Inside a stepper motor, a lock nut clamps the inner rings of the thrust bearings, but its thread starts some way behind them. This part fills the distance and turns with the shaft.

- Front neighbour: a bearing inner ring, 6 mm bore, 9.9 mm outside.
- Rear neighbour: an M6 x 0.5 lock nut, 10 mm across flats, tightened to 2 N m. Its face lies 5.4 mm behind the ring.
- Inside: a shaft of 5.99 mm. The part is slipped on from behind, over the M6 thread.
- Outside: a fixed ring with a 12.2 mm opening.
- A strong magnet sits in the rotor close behind; no extra iron path should lead from it to the bearing.

One per motor, 1,500 a year.

Turned from C360 brass bar, this is a plain tube 5.4 mm long. Brass is non-magnetic, so it adds no iron beside the steel shaft.

The 6.1 mm bore passes over the M6 thread. The outside of 8.4 mm stays within the bearing's inner ring and leaves 1.9 mm to the fixed ring round it.

The clamping force settles the wall. At 2 N m and a friction factor of 0.2, the nut pulls about 2,000 / (0.2 x 6) = 1.7 kN. The section is π/4 x (8.4² - 6.1²) = 26 mm², so the stress is about 64 MPa, which this brass carries. The two end faces must be parallel, because a wedge here would tilt the bearing rings.

The part in FreeCAD (millimetres):

```python
"""Front spacer."""

import FreeCAD as App
import Part
from FreeCAD import Vector

FRONT_BEARING = (6, 17, 6, 9.9)  # 706A, angular contact; a matched pair, face to face, takes the thrust both ways without play
PAIR_L = 2 * FRONT_BEARING[2]
FRONT_CAP_L = 8
PILOT_L = 11.5
FRONT_LIP = 1.5
ROTOR_SET_BACK = 2.4  # from the stack's front end
SPACER_D = 8.4
FRONT_SPACER_BORE = 6.1
LOCK_NUT_T = 3
STACK_FRONT = -FRONT_CAP_L
SHOULDER_Y = PILOT_L - FRONT_LIP
FRONT_BEARING_Y = SHOULDER_Y - PAIR_L
ROTOR_FRONT = STACK_FRONT - ROTOR_SET_BACK
LOCK_NUT_Y = ROTOR_FRONT + LOCK_NUT_T  # it clamps only the pair and the front spacer; the rotor stops on its back
FRONT_SPACER_L = FRONT_BEARING_Y - LOCK_NUT_Y
outside = SPACER_D
bore = FRONT_SPACER_BORE
height = FRONT_SPACER_L

body = Part.makeCylinder(outside / 2, height)
hole = Part.makeCylinder(bore / 2, height + 2, Vector(0, 0, -1))

result = body.cut(hole)
Part.show(result)
```
